This piece closes the front of an 86 mm square stepper motor, carries its front bearing and bolts it to the machine. Measured from the mounting face, with z toward the motor, the stator's flat end is at 17.5 mm, with a 52.2 mm bore and corners notched 14 mm each way, and the rotor begins at 19.5 mm with an air gap of only 0.1 mm. A 35 x 11 bearing lies from 5.5 to 16.5 mm on a shaft with a 14 mm end and brings 310 N across and up to 177 N forward. The machine has a 73 mm bore for a pilot 1.6 mm high, and four M5 screws on a 69.6 mm square, driven from the motor's side. Four M4 tie screws at x -24.5, y 38 and its quarter turns have 8 x 3.1 mm heads on 1.2 mm washers, which must stay below the face. Coil ends lie between a 54.6 mm circle and an octagon 75.8 mm across flats, 7 mm deep from the stator. Indoor use, IP40, 20,000 a year.

The air gap decides this piece. The 52.18 mm spigot that centres it in the stator and the 35.02 mm bearing seat are turned in one chucking, so they share an axis. The spigot is 1.5 mm high and stops 0.5 mm short of the rotor.

At 20,000 a year the rest is die-cast in A380: a 10 mm flange, a fluted skirt behind it for the mounting screws, and an octagonal room round the coil ends. Four arc-shaped pockets in the bearing boss avoid a thick lump of metal.

The pilot and mounting face are turned too. The tie screws' pockets are 5 mm deep, which leaves the heads 0.7 mm below the face. They also open at the flange's edge, where their walls lean 3 degrees so that the die's halves can shut on each other. About 4 mm of metal lies under the bearing seat for the thrust, and about 2.6 mm round it at the pockets; 310 N across, over 35 x 11 mm, is only 0.8 MPa. The 15 mm shaft hole leaves a 0.5 mm gap, too narrow for a 1 mm wire.

The model, in CadQuery:

```python
"""Front cap."""

import math
import cadquery as cq

FRAME = 86
FRONT_LENGTH = 17.5
FLUTE = 14  # depth of the corner flutes that clear the mounting bolts
FLUTE_R = 5
LOBE_R = 4
FLANGE = 10
FLANGE_R = 4
BLEND_R, BLEND_RUN_OUT = 0.8, 0.2  # where a flute meets the flange
PILOT_D = 73
PILOT_HIGH = 1.6
MOUNT_PITCH = 69.6
MOUNT_D = 6.5
EDGE_BREAK = 0.3  # at the mounting holes and round the head pockets
RECESS_D, RECESS_FLOOR_D = 54, 52
RECESS_DEPTH = 1.5  # below the flange face
TIE_SIDE = 24.5
TIE_OUT = 38
TIE_HOLE = 4.5
POCKET_R = 4.6
POCKET_DEPTH = 5
POCKET_FLOOR_R = 0.6
POCKET_MOUTH = (19, 33.5)  # where a head's pocket opens in the flange's edge
STOCK = 0.5  # on faces that are turned
FRONT_DRAFT = 1
CORE_DRAFT = 2
SHUT_DRAFT = 3  # of openings in a wall, at whose edges the halves of a die or mould shut on each other
EDGE_R = 1.2
CAP_FLOOR = 3
ROOM = 38.8  # from the axis to the eight walls round the coil ends
ROOM_R = 2
FLOOR_R = 1
SPIGOT_HIGH = 1.5
SPIGOT_RELIEF = 0.25
SPIGOT_PLAY = 0.02  # a locating fit in the honed bore
SEAT_PLAY = 0.02  # near the top of H7, so that the outer rings slide
BOSS_POCKET_AT = 22.2
BOSS_POCKET_W = 4.2
BOSS_POCKET_ARC = 64
BOSS_POCKET_FLOOR = 5.5
CORED_D = 4.8  # lightening holes in the lobes without a screw
CORED_DEPTH = 14
MOUNT_CORE_D = 6
TIE_CORE_D = 4
SEAT_RELIEF_D = 28  # keeps the seat's floor off the inner ring
SEAT_RELIEF = 0.6
SHAFT_HOLE = 15
LEAD_IN = 0.4
POLES = 8
BORE = 52.2
ROTOR_CLEAR = 0.5  # from the spigot to the rotor
ROTOR_START = FRONT_LENGTH + SPIGOT_HIGH + ROTOR_CLEAR
BEARING_OD = 35
BEARING_W = 11
COLLAR_W = 3
FRONT_SHOULDER = ROTOR_START - COLLAR_W
FRONT_BEARING = FRONT_SHOULDER - BEARING_W
FRONT_SEAT = FRONT_BEARING  # the seat's floor, from the mounting face


def tan(degrees):
    return math.tan(math.radians(degrees))


def turned(point, degrees):
    c, s = math.cos(math.radians(degrees)), math.sin(math.radians(degrees))
    return (point[0] * c - point[1] * s, point[0] * s + point[1] * c)


def pinwheel(x, y):
    return [turned((x, y), 90 * k) for k in range(4)]


def octagon(half, radius):
    corner = half / math.cos(math.pi / POLES)
    return cq.Sketch().regularPolygon(corner, POLES, 180 / POLES).vertices().fillet(radius)


def rounded_square(side, radius):
    return cq.Sketch().rect(side, side).vertices().fillet(radius)


def body_outline(inset=0):
    """The square with fluted corners that the stack and both caps share."""
    half = FRAME / 2 - inset
    root = FRAME / 2 - FLUTE - inset
    points = [turned(p, 90 * k) for k in range(4) for p in ((half, root), (root, root), (root, half))]
    return (
        cq.Sketch()
        .polygon([*points, points[0]])
        .vertices("not(<X or >X or <Y or >Y)")
        .fillet(FLUTE_R + inset)
        .reset()
        .vertices("<X or >X or <Y or >Y")
        .fillet(LOBE_R - inset)
    )


def boss_pocket_outline(inset=0):
    """A slot along an arc round the axis."""
    r = BOSS_POCKET_W / 2 - inset
    near, far = BOSS_POCKET_AT - r, BOSS_POCKET_AT + r
    start, end = 45 - BOSS_POCKET_ARC / 2, 45 + BOSS_POCKET_ARC / 2
    a, b = turned((far, 0), start), turned((far, 0), end)
    c, d = turned((near, 0), end), turned((near, 0), start)
    return (
        cq.Sketch()
        .arc(a, turned((far, 0), 45), b)
        .arc(b, turned((BOSS_POCKET_AT, r), end), c)
        .arc(c, turned((near, 0), 45), d)
        .arc(d, turned((BOSS_POCKET_AT, -r), start), a)
        .assemble()
    )


def drafted(plan, start, end, degrees):
    """A solid between two heights whose walls lean inward from start to end; plan gives the outline for an inset."""
    inset = abs(end - start) * tan(degrees)
    return (
        cq.Workplane("XY", origin=(0, 0, start))
        .placeSketch(plan(0), plan(inset).moved(cq.Location(cq.Vector(0, 0, end - start))))
        .loft()
    )


def revolved(profile):
    return cq.Workplane("XZ").polyline(profile).close().revolve(360, (0, 0, 0), (0, 1, 0))


def placed(tool, points):
    return [tool.translate((x, y, 0)) for x, y in points]


def quartered(tool):
    return [tool.rotate((0, 0, 0), (0, 0, 1), 90 * k) for k in range(4)]


FRONT_TIES = pinwheel(-TIE_SIDE, TIE_OUT)
REAR_TIES = pinwheel(TIE_SIDE, TIE_OUT)
MOUNTS = pinwheel(MOUNT_PITCH / 2, MOUNT_PITCH / 2)
SPIGOT_D = BORE - SPIGOT_PLAY
SEAT_D = BEARING_OD + SEAT_PLAY
BOSS_D = BORE + 2 * STOCK


def through_pin(d, start, end):
    """A tapered pin of the die that meets the other half."""
    return revolved([(0, start), (d / 2, start), (d / 2 - abs(end - start) * tan(CORE_DRAFT), end), (0, end)])


def core_pin(d, top, depth):
    """A tapered pin of the die that reaches down from top to a blind, rounded end."""
    return through_pin(d, top, top - depth).faces("<Z").edges().fillet(FLOOR_R)


def cap_hollows(length, seat, free_lobes):
    """What the die's inner half forms in either cap: coil room, bearing pocket, pockets in the boss, holes in the lobes."""
    rim, top = length + STOCK, length + SPIGOT_HIGH + STOCK
    boss = revolved([(0, 0), (BOSS_D / 2 + top * tan(CORE_DRAFT), 0), (BOSS_D / 2, top), (0, top)])
    room = (
        drafted(lambda inset: octagon(ROOM - inset, ROOM_R - inset), rim, CAP_FLOOR, CORE_DRAFT)
        .cut(boss)
        .faces("<Z")
        .edges()
        .fillet(FLOOR_R)
    )
    pocket = drafted(boss_pocket_outline, top, BOSS_POCKET_FLOOR, CORE_DRAFT).faces("<Z").edges().fillet(FLOOR_R)
    return [room, core_pin(BEARING_OD - STOCK, top, top - seat - STOCK),
            *quartered(pocket),
            *placed(core_pin(CORED_D, rim, CORED_DEPTH), free_lobes)]


def cap_boss(length):
    """The part of the bearing boss that stands above the rim and becomes the spigot."""
    high = SPIGOT_HIGH
    return revolved([(0, length + STOCK), (BOSS_D / 2 + high * tan(CORE_DRAFT), length + STOCK), (BOSS_D / 2, length + high + STOCK), (0, length + high + STOCK)])


def cap_turning(length, seat):
    """What the lathe takes off the stack side in one chucking: rim, spigot, the 35 H7 seat of the 6202, shaft hole."""
    top, spigot, bore = length + SPIGOT_HIGH, SPIGOT_D / 2, SEAT_D / 2
    clear = BOSS_D / 2 + 1
    return revolved([
        (0, -FLANGE), (SHAFT_HOLE / 2, -FLANGE), (SHAFT_HOLE / 2, seat - SEAT_RELIEF), (SEAT_RELIEF_D / 2, seat - SEAT_RELIEF),
        (SEAT_RELIEF_D / 2, seat), (bore, seat), (bore, top - LEAD_IN), (bore + LEAD_IN, top), (spigot - LEAD_IN, top),
        (spigot, top - LEAD_IN), (spigot, length - SPIGOT_RELIEF), (clear, length - SPIGOT_RELIEF), (clear, length),
        (FRAME, length), (FRAME, top + 2 * STOCK), (0, top + 2 * STOCK)])


def head_pockets():
    """Room for the tie screws' heads, open to the flange's edge. Each is cast with a bevelled rim, of which the lathe leaves an edge break."""
    near, far = POCKET_MOUTH
    edge, out = FRAME / 2, FRAME / 2 + 2
    centre = cq.Vector(-TIE_SIDE, TIE_OUT)

    def wall(x, way):
        mouth = cq.Vector(-x, edge)
        reach = mouth - centre
        along = reach.normalized() * POCKET_R
        touch = centre + cq.Vector(*turned((along.x, along.y), way * math.degrees(math.acos(POCKET_R / reach.Length))))
        return touch, touch + (mouth - touch) * ((out - touch.y) / (edge - touch.y))

    (a, a_out), (b, b_out) = wall(near, -1), wall(far, 1)

    def plan():
        return (
            cq.Workplane("XY", origin=(0, 0, -STOCK))
            .moveTo(a.x, a.y)
            .lineTo(a_out.x, a_out.y)
            .lineTo(b_out.x, b_out.y)
            .lineTo(b.x, b.y)
            .threePointArc((centre.x, centre.y - POCKET_R), (a.x, a.y))
            .close()
        )

    pocket = plan().extrude(POCKET_DEPTH + STOCK, taper=SHUT_DRAFT).faces(">Z").edges().fillet(POCKET_FLOOR_R)
    bevel = (
        plan()
        .offset2D((STOCK + EDGE_BREAK) * (1 - tan(SHUT_DRAFT)), "intersection")
        .extrude(STOCK + 2 * EDGE_BREAK, taper=45)
    )
    return quartered(pocket.union(bevel))


def front_hollows():
    """What the die's outer half forms in the front cap: head pockets, cored mounting holes, the recess in the pilot."""
    face = -PILOT_HIGH - STOCK
    recess = (
        revolved([(0, face), (RECESS_D / 2, face), (RECESS_FLOOR_D / 2, RECESS_DEPTH), (0, RECESS_DEPTH)])
        .faces(">Z")
        .edges()
        .fillet(FLOOR_R)
    )
    pin = through_pin(MOUNT_CORE_D, -STOCK, FLANGE)
    return [recess, *head_pockets(), *placed(pin, MOUNTS)]


def front_skirt():
    """The fluted part behind the flange, with the blend at its root, which runs out at the flange's edge."""
    skirt = drafted(body_outline, FLANGE, FRONT_LENGTH + STOCK, FRONT_DRAFT)
    plate = cq.Workplane("XY", origin=(0, 0, FLANGE - STOCK)).box(2 * FRAME, 2 * FRAME, STOCK, centered=(True, True, False))
    reach = FRAME / 2 + 1
    root = cq.selectors.BoxSelector((-reach, -reach, FLANGE - 0.1), (reach, reach, FLANGE + 0.1))
    run_out = drafted(
        lambda inset: rounded_square(FRAME - 2 * BLEND_RUN_OUT - 2 * inset, FLANGE_R - inset),
        FLANGE, FLANGE + 2 * BLEND_R, FRONT_DRAFT)
    blend = skirt.union(plate).edges(root).fillet(BLEND_R).intersect(run_out)
    return skirt, blend


def front_casting():
    skirt, blend = front_skirt()
    pin = through_pin(TIE_CORE_D, FRONT_LENGTH + STOCK, POCKET_DEPTH)
    hollows = [*cap_hollows(FRONT_LENGTH, FRONT_SEAT, REAR_TIES), *front_hollows(), *placed(pin, FRONT_TIES)]
    cap = (
        drafted(lambda inset: rounded_square(FRAME - 2 * inset, FLANGE_R - inset), FLANGE, -STOCK, -FRONT_DRAFT)
        .faces("<Z")
        .edges()
        .fillet(EDGE_R)
        .union(skirt)
        .union(blend)
        .union(through_pin(PILOT_D + 2 * STOCK, -STOCK, -STOCK - PILOT_HIGH))
        .union(cap_boss(FRONT_LENGTH))
    )
    for hollow in hollows:
        cap = cap.cut(hollow)
    return cap


pilot, face = PILOT_D / 2, -PILOT_HIGH
cap = front_casting().cut(cap_turning(FRONT_LENGTH, FRONT_SEAT))

# NEMA 34 pilot and flange face
cap = cap.cut(revolved([
    (0, face), (pilot - LEAD_IN, face), (pilot, face + LEAD_IN), (pilot, 0), (FRAME, 0), (FRAME, face - 2 * STOCK), (0, face - 2 * STOCK)]))

mount = revolved([
    (0, 0), (MOUNT_D / 2 + EDGE_BREAK, 0), (MOUNT_D / 2, EDGE_BREAK),
    (MOUNT_D / 2, FLANGE - EDGE_BREAK), (MOUNT_D / 2 + EDGE_BREAK, FLANGE), (0, FLANGE)])
for hole in placed(mount, MOUNTS):
    cap = cap.cut(hole)

cap = cap.cut(cq.Workplane("XY").pushPoints(FRONT_TIES).circle(TIE_HOLE / 2).extrude(FRONT_LENGTH))

result = cap
```
